This piece bears one end of the lowest shelf in a ceiling-hung rack for wafer pods. Measure from the middle of its underside, y along it and x across. At each end it joins an aluminium riser, 60 mm along y and 40 mm along x with 5 mm walls, centred on y ±275 and going up. Two shelf beams butt against its face at x = -20 mm; their M6 threads lie at y ±65 and ±145.5, 15 mm up, and only the opposite face can be reached with a tool. A floor strip below is held by M5 screws at y ±40. Closed guard tubes, 30 mm along y, are welded on top at y ±127.5, 60 mm up. It carries 300 N down and, in an earthquake, 765 N either way horizontally. Cleanroom; 200 a year.

The risers and guards are welded on, so I choose weldable 6063-T6 tube, 60 x 40 mm with 5 mm walls like the risers. It is sawn at 45° at both ends, which closes the corners, drilled in a jig and powder coated after welding.

Stress does not set the wall: 765 N in the middle of 550 mm gives 105 N·m and about 10 MPa. The threads do, since the M5 holes for the floor strip are tapped straight into the 5 mm bottom wall.

The beam screws come from the free face. Each passes an 11 mm hole in the near wall and clamps the far wall through a 6.6 mm hole, so the tube is not squeezed and no head stands out. Two 6 mm holes in the top vent the guard tubes, which would otherwise be sealed while they are welded.

CAD program (OpenSCAD, mm):

```openscad
// Near carrier. The origin is in the middle of the tube, so its underside, from which the brief measures, lies at z = -30.

$fn = 96;

FRAME_T = 40;           // thickness of an end frame
EDGE_R = 1;             // corners of its sections
CLEAR_6 = 6.6;
CBORE_D = 11;
TUBE_H = 60;
TUBE_WALL = 5;
DROP_Y = 275;
GUARD_W = 285;
GUARD_TUBE = 30;
VENT_D = 6;
GUARD_Y = (GUARD_W - GUARD_TUBE) / 2;
BEAM_H = 30;
BEAM_PORTS = [65, 145.5];
STRIP_SCREW_Y = 40;
eps = 0.01;

function slope(height, angle) = height * tan(angle);

// A tube along y; a positive mitre leans the top of its cut toward +y.
module mitred_tube(start, end, start_mitre, end_mitre, height = TUBE_H, wall = TUBE_WALL) {
    a = slope(height / 2, start_mitre);
    b = slope(height / 2, end_mitre);
    intersection() {
        rotate([90, 0, 0])
            linear_extrude(2 * (end - start + height), center = true)
                difference() {
                    offset(r = EDGE_R)
                        square([FRAME_T - 2 * EDGE_R, height - 2 * EDGE_R], center = true);
                    square([FRAME_T - 2 * wall, height - 2 * wall], center = true);
                }
        rotate([90, 0, 90])
            linear_extrude(2 * FRAME_T, center = true)
                polygon([
                    [start - a, -height / 2],
                    [end - b, -height / 2],
                    [end + b, height / 2],
                    [start + a, height / 2]
                ]);
    }
}

// A screw port across the tube, down from z = 0, with its counterbore through the first wall.
module beam_port() {
    translate([0, 0, -FRAME_T - eps])
        cylinder(d = CLEAR_6, h = FRAME_T);
    translate([0, 0, -TUBE_WALL - eps])
        cylinder(d = CBORE_D, h = TUBE_WALL + 2 * eps);
}

// A tube that takes the beams and floor strip of a row. Screw heads pass its outer wall and clamp the inner one.
module shelf_bearer(start, end, start_mitre, end_mitre, hand = 1) {
    difference() {
        mitred_tube(start, end, start_mitre, end_mitre);
        for (side = [-1, 1], y = BEAM_PORTS)
            translate([hand * FRAME_T / 2, side * y, (BEAM_H - TUBE_H) / 2])
                rotate([0, hand * 90, 0])
                    beam_port();
        for (side = [-1, 1])
            translate([0, side * STRIP_SCREW_Y, -TUBE_H / 2 - eps])
                cylinder(r = 2.5, h = TUBE_WALL + 2 * eps);
    }
}

difference() {
    shelf_bearer(-DROP_Y, DROP_Y, 45, -45);
    // vents of the guard
    for (side = [-1, 1])
        translate([0, side * GUARD_Y, TUBE_H / 2 - TUBE_WALL - eps])
            cylinder(d = VENT_D, h = TUBE_WALL + 2 * eps);
}
```
